- Carries a folding handle in the end wall of a travelling box, and finishes flush with the wall.
- Datum: plate centre on the wall's outer face.
- Wall: 12 mm wood; leave at least 2 mm behind the plate's deepest point.
- Handle: a U, 75 mm wide, 30.5 mm high and 5 mm thick, all bars 7.5 mm wide, hanging with its grip down. It turns on two pins, 2.5 x 14 mm, 9.25 mm above centre and 2.5 mm deep; its legs run 6 mm past the pins.
- It must lie flush when folded, come out by a fingernail, and stop at 90 degrees.
- Load: 150 N upward on the grip, 20.75 mm from the pins.
- Nothing may be undone from outside.
- 240 a year.

The handle has to vanish into the wall and still stop firmly at 90 degrees. The plate is milled from free-cutting brass, with a 5 mm deep recess for the handle in a body 6.5 mm thick.

Two windows let the legs' short ends swing inward and land on ledges. At 150 N each ledge takes about 370 N. The 1.5 mm floor alone would be a narrow seat, so lugs behind it lengthen the ledge to 3.5 mm, and the pressure is about 14 MPa. The lugs reach 8.5 mm deep, 3.5 mm short of the wall's inner face.

The pins enter from the body's sides and are held on both sides of each leg. A 1 mm flange, 96 x 40 mm, covers the edge of the pocket. Four M2 threads take screws from inside the box; two of them sit in ears beyond the handle. A nick 2.5 mm deep gives a fingernail room at the grip.

The model, in FreeCAD:

```python
"""Handle plate."""

import FreeCAD as App
import Part
from FreeCAD import Vector

BOTH = -1, 1
INLAY_R = 0.6  # corners of the flange
PLATE_W, PLATE_H, STEP, COVE = 96, 40, 2.5, 6
BAIL_W, BAIL_H, BAR, BAIL_PLAY = 75, 30.5, 7.5, 0.3
HANDLE_SCREWS = [(-44, 0), (44, 0), (-14.5, 13), (14.5, 13)]
NICK_R, NICK = 6, 1.2
BAIL_R, HEEL_GAP, GRIP_GAP = 0.8, 0.8, 0.5  # round corners, and room for heels and grip to swing
FLANGE, BAIL_T, BODY_T, HEEL, PIVOT_D = 1, 5, 6.5, 6, 2.5
BODY_W = 81
BODY_H = 35
BODY_R = 5
EAR = 6
LUG_W = 10
LUG_H = 4.5
LEG_X, PIVOT_Y, LUG_T = (BAIL_W - BAR) / 2, BAIL_H / 2 - HEEL, BAIL_T / 2 + HEEL
M2 = 2
DOWEL_L = 14
TIGHT = 0.02
MORTISE_R = 2.5


def block(w, h, t, x=0, y=0, z=0):  # centred on x, y and standing on z
    return Part.makeBox(w, h, t, Vector(x - w / 2, y - h / 2, z))


def upright_edges(shape):
    return [e for e in shape.Edges if abs(e.tangentAt(e.FirstParameter).z) > 0.9]


def plate():
    w, h = PLATE_W - 2 * STEP, PLATE_H - 2 * STEP
    coves = [
        Part.makeCylinder(COVE, FLANGE, Vector(i * w / 2, j * h / 2, 0))
        for i in BOTH
        for j in BOTH
    ]
    flange = block(w, h, FLANGE).cut(coves)
    flange = flange.fuse([
        block(PLATE_W, PLATE_H - 2 * (2 * STEP + COVE), FLANGE),
        block(PLATE_W - 2 * (2 * STEP + COVE), PLATE_H, FLANGE),
    ]).removeSplitter()
    return flange.makeFillet(INLAY_R, upright_edges(flange))


def body():  # the plate's back, with an ear for each end screw
    back = block(BODY_W, BODY_H, BODY_T)
    back = back.makeFillet(BODY_R, upright_edges(back))
    r = EAR / 2
    x = PLATE_W / 2 - 1 - r
    outline = Part.Wire([
        Part.LineSegment(Vector(-x, -r, 0), Vector(x, -r, 0)).toShape(),
        Part.Arc(Vector(x, -r, 0), Vector(x + r, 0, 0), Vector(x, r, 0)).toShape(),
        Part.LineSegment(Vector(x, r, 0), Vector(-x, r, 0)).toShape(),
        Part.Arc(Vector(-x, r, 0), Vector(-x - r, 0, 0), Vector(-x, -r, 0)).toShape(),
    ])
    ears = Part.Face(outline).extrude(Vector(0, 0, BODY_T))
    back = back.fuse(ears).removeSplitter()
    corners = [
        e for e in upright_edges(back)
        if abs(e.CenterOfMass.y) < EAR and abs(e.CenterOfMass.x) < BODY_W / 2 + 1
    ]
    return back.makeFillet(MORTISE_R, corners)


def bail_recess():
    top = BAIL_H / 2 + HEEL_GAP
    bottom = -BAIL_H / 2 - GRIP_GAP
    grip = BAR - BAIL_H / 2 + GRIP_GAP
    outer = BAIL_W / 2 + BAIL_PLAY
    inner = BAIL_W / 2 - BAR - BAIL_PLAY
    points = [
        (-outer, top), (-outer, bottom), (outer, bottom), (outer, top),
        (inner, top), (inner, grip), (-inner, grip), (-inner, top),
        (-outer, top),
    ]
    outline = Part.makePolygon([Vector(x, y, 0) for x, y in points])
    recess = Part.Face(outline).extrude(Vector(0, 0, BAIL_T))
    return recess.makeFillet(BAIL_R, upright_edges(recess))


ledge = PIVOT_Y - BAIL_T / 2  # the heels land here at 90 degrees
window_top = BAIL_H / 2 + HEEL_GAP

# nail nick
nick_y = NICK_R - NICK - BAIL_PLAY - BAIL_H / 2
left, right = Vector(-NICK_R, nick_y, 0), Vector(NICK_R, nick_y, 0)
nick = Part.Face(Part.Wire([
    Part.Arc(left, Vector(0, nick_y - NICK_R, 0), right).toShape(),
    Part.LineSegment(right, left).toShape(),
])).extrude(Vector(0, 0, BAIL_T / 2))

result = plate().fuse(body()).cut(bail_recess()).cut(nick)

for way in BOTH:
    lug = block(LUG_W, LUG_H, LUG_T - BODY_T, way * LEG_X, ledge - LUG_H / 2, BODY_T)
    window = block(
        BAR + 2 * BAIL_R, window_top - ledge, LUG_T,
        way * LEG_X, (ledge + window_top) / 2, BAIL_T,
    )
    window = window.makeFillet(BAIL_R, upright_edges(window))
    pivot = Part.makeCylinder(
        (PIVOT_D - TIGHT) / 2,
        DOWEL_L + 0.3,
        Vector(way * BODY_W / 2, PIVOT_Y, BAIL_T / 2),
        Vector(-way, 0, 0),
    )
    result = result.fuse(lug).cut(window).cut(pivot)

screws = [Part.makeCylinder(M2 / 2, BODY_T, Vector(x, y, 0)) for x, y in HANDLE_SCREWS]
result = result.cut(screws).removeSplitter()
Part.show(result)
```
